- Function: carries one of two floating calipers that park a slewing head on a fixed disc.
- Coordinates in mm from the disc's rim at mid-thickness: x outward, z up. Disc 470 across, 6 thick.
- Where it can be fixed: the head's 30 mm floor plate, whose edge is at x -109 from z 18 to 48, and an upright 6 mm wall that stands on it with its face at x -115.
- What it guides: a sliding block, 18 in x by 46 in z with corners of 4, centred at x 24, z 12 when released. It must rise 3 and have 0.2 of side play. It lies square to the caliper's flank, which passes 0.2 from the bracket. A flange on the block, 30 by 54, holds the bracket's other face, 15.2 from that flank.
- Force: 1680 N at x -17, square to that flank, in both directions.
- A cabinet hangs above z 168.
- Yearly need: 40.

Both the floor's edge and the wall are within reach, so I use both. The plate butts against the edge, rests on the 6 mm ledge in front of the wall and runs up the wall to z 85. That gives it a root 66 high, and the step sets its height and reach for welding. A fixture must still hold it upright and square to the wall, and set its place along the edge.

The pads' friction bends the plate sideways, with a lever of 92 mm to the floor's edge. At 15 thick the root sees 1680 x 92 over 66 x 15² / 6, or 62 MPa. The force also passes 51 below the root's middle and twists it, which adds 20 MPa of shear and makes 71 in all, a fifth of S355's yield. The moment falls toward the caliper, so the upper edge slopes down to z 48 there.

The slot for the sliding block is 18.2 by 49, which includes the 3 of rise. Its lower end lies at z -11, where the released block rests.

It is one laser-cut contour in S355, from 16 plate. A laser's edge strays and leans by some tenths at this thickness, and rolled plate varies by as much, which would use up the 0.2 of play. So the slot is cut 1 small all round and milled to 18.2 by 49, and both faces are milled to leave 15, before welding. The faces that the block and the caliper pass are masked before painting.

The model, in FreeCAD:

```python
"""Rear brake bracket, drawn flat: x runs outward from the disc's rim, y is the height above its mid-thickness, and the face at z 15 is the caliper's."""

import math

import FreeCAD as App
import Part
from FreeCAD import Vector

COLUMN_TOP = 1770
SLEW_TOP = 159
SLEW_FACE = 181
DISC_T = 6
SLEW_DISC = (470, 226)
CALIPER_X = (-52, 42)
CALIPER_Z = (-19, 32)
THROAT_X = 4
FLOAT_X, FLOAT_Z, FLOAT_W, FLOAT_L, FLOAT_PLAY, FLOAT_ROOM = 24, 12, 18, 46, 0.2, 3  # the slot's room is the pad's gap and 2 of wear
BRACKET_T = 15
FLOOR_T = 30
FLOOR_LEDGE = 6
FLOOR_SEAT_DEEP = 1
FLOOR_Z = COLUMN_TOP + SLEW_FACE - FLOOR_SEAT_DEEP
DECK_Z = FLOOR_Z + FLOOR_T
CHEEK_REAR = -120


def outline(*points):
    """A polygon; a point's third number rounds that corner."""
    corners = [Vector(p[0], p[1], 0) for p in points]
    bends = []
    for i, p in enumerate(points):
        corner = corners[i]
        if len(p) > 2:
            r = p[2]
            before = (corners[i - 1] - corner).normalize()
            after = (corners[(i + 1) % len(corners)] - corner).normalize()
            half = before.getAngle(after) / 2
            start = corner + before * (r / math.tan(half))
            middle = corner + (before + after).normalize() * (r / math.sin(half) - r)
            end = corner + after * (r / math.tan(half))
            bends.append((start, middle, end))
        else:
            bends.append((corner,))
    edges = []
    for i, bend in enumerate(bends):
        edges.append(Part.makeLine(bends[i - 1][-1], bend[0]))
        if len(bend) > 1:
            edges.append(Part.Arc(*bend).toShape())
    return Part.Face(Part.Wire(edges))


def rounded(w, h, r):
    x, y = w / 2, h / 2
    return outline((-x, -y, r), (x, -y, r), (x, y, r), (-x, y, r))


def float_slot():
    slot = rounded(FLOAT_W + FLOAT_PLAY, FLOAT_L + FLOAT_ROOM, 3.5)
    return slot.translated(Vector(FLOAT_X, FLOAT_Z + FLOAT_ROOM / 2, 0))


def caliper_bracket(knee, *foot):
    back = CALIPER_X[1] + 2
    up = Vector(0, 0, BRACKET_T)
    plate = outline((THROAT_X, CALIPER_Z[0], 3), (back, CALIPER_Z[0], 3), (back, knee, 10), *foot).extrude(up)
    return plate.cut(float_slot().extrude(up))


wall, deck = -CHEEK_REAR - SLEW_DISC[0] / 2, DECK_Z - COLUMN_TOP - SLEW_TOP - DISC_T / 2
ledge, under = wall + FLOOR_LEDGE, deck - FLOOR_T

result = caliper_bracket(48, (wall, 85), (wall, deck), (ledge, deck), (ledge, under), (THROAT_X, under, 5))
Part.show(result)
```
